An electrician clamps one supply or load wire, 14 to 6 AWG, in this 30 A terminal with an M6 x 10 set screw driven from the front, and it passes the current to a tinned copper strap beneath. The strap is 1.2 mm thick on a 3 mm plastic shelf that is open behind; from the strap's top at its 4.2 mm hole, a rib at least 3.8 mm high stands 5.65 mm to one side, another part of the base may stand 5.6 mm to the other, behind it stands a wall 9.8 mm high at 5.65 mm, which the wire's end may pass over, or a tall one at 11 mm, and an earthed cover is 44.6 mm above. Tightening the wire tries to turn the terminal, which must stay put; the switch hangs outdoors in a rainproof box, and 240,000 terminals are needed a year.

This is a block with a wire hole through it, the same section over its whole length. That suits extruded bar, sawn to 11 mm, with threads only at top and bottom. Aluminium 6101-T6 conducts well, and tin keeps oxide out of the joints with strap and wire.

The block is 11 mm square in plan, so it fits between its neighbours with little play, and the rib beside it stops it turning when the wire is tightened.

The wire hole is 6.5 mm, which passes a stranded 6 AWG wire of about 4.7 mm. Its axis is 13 mm up, which puts its floor level with the top of the low wall, so the wire's end can run on over it.

An M4 thread from below holds the block through the shelf. That hole is blind, 7.2 mm deep, and leaves 2.5 mm of metal under the wire, which so lies on a whole floor. At 23 mm high, the block gives the M6 screw 6.75 mm of thread above the wire hole.

The part in build123d (millimetres):

```python
"""Lug."""

from build123d import *

LUG, LUG_H, LUG_WIRE_Z, WIRE_HOLE, LUG_TAP = 11, 23, 13, 6.5, 6  # takes 14 to 6 AWG

with BuildPart() as lug:
    with BuildSketch(Plane.XZ):
        RectangleRounded(LUG, LUG_H, 0.5, align=(Align.CENTER, Align.MIN))
        with Locations((0, LUG_WIRE_Z)):
            Circle(WIRE_HOLE / 2, mode=Mode.SUBTRACT)
    extrude(amount=LUG / 2, both=True)
    with Locations(Rot(180, 0, 0)):  # M4, blind, so that the wire lies on a whole floor
        CounterBoreHole(1.65, 2, LUG_TAP, LUG_TAP + 1.2)
    with Locations((0, 0, LUG_H)):
        Hole(3, LUG_H - LUG_WIRE_Z)  # M6

result = lug.part
```
